A robot's encoder battery sits behind a window in its rear connector plate. We need the cover that closes this window and carries the battery's circuit board on its inner side, so that both come out together.

From the window's centre: the opening is 228 × 152 mm with 10 mm corners. The plate has twelve M4 threads at (±122, ±86), (±41, ±86) and (±122, ±29). Screw heads on the plate leave a room of 272 × 198 mm. The board hangs on four M3 stand-offs, 4.2 mm in outside diameter and open from end to end, at (±40, ±25).

It carries only the board's few grams, but must keep out dust and splashes (IP54) with liquid gasket. The battery is changed every few years. 1,500 a year.

A flat cover is enough: nothing loads it, and the stand-offs give the board its distance. I cut it by laser from 2 mm mild steel S235 and paint it. No bend, no tool.

At 268 × 192 mm it laps the window by 20 mm on every side, which gives the gasket a wide land, and it still clears the screw heads around it. The twelve 4.5 mm holes lie in that land, 82 mm apart at most, so the thin sheet stays down on the gasket between them.

The four 4.2 mm holes take self-clinching stand-offs, whose heads are pressed into the sheet from outside; a plain 4.2 mm sleeve would find nothing to grip. The board then lifts out with the cover, and no loose nuts can fall into the robot's foot. But the stand-offs' threads open to the outside, where the gasket on the land doesn't reach, and splashes could creep in past the board's screws. So I have each outer end filled with liquid gasket before the cover goes on. The board's M3 × 8 screws end 5.6 mm below the outer face, which leaves room for the filling, and it stays in when the board is unscrewed.

The part in CadQuery (millimetres):

```python
"""Battery hatch."""

import cadquery as cq

CLEARANCE = {3: 3.4, 4: 4.5, 5: 5.5, 6: 6.6, 8: 9, 10: 11, 12: 13.5, 14: 15.5, 16: 17.5}


def corners_of(x, y):
    return (x, y), (-x, y), (-x, -y), (x, -y)


COVER_T = 2
HATCH_HALF = (134, 96)
HATCH_SCREWS = [*corners_of(122, 86), *corners_of(41, 86), *corners_of(122, 29)]
BOARD_SCREWS = corners_of(40, 25)

result = (
    cq.Workplane("XY")
    .rect(2 * HATCH_HALF[0], 2 * HATCH_HALF[1])
    .extrude(COVER_T)
    .edges("|Z")
    .fillet(6)
    .workplane(offset=COVER_T, origin=(0, 0, 0))
    .pushPoints(HATCH_SCREWS)
    .circle(CLEARANCE[4] / 2)
    .cutThruAll()
)

# for clinched stand-offs, whose outer ends are filled with liquid gasket, which isn't drawn
standoff_holes = cq.Workplane("XY").pushPoints(BOARD_SCREWS).circle(4.2 / 2).extrude(COVER_T)
result = result.cut(standoff_holes)
```
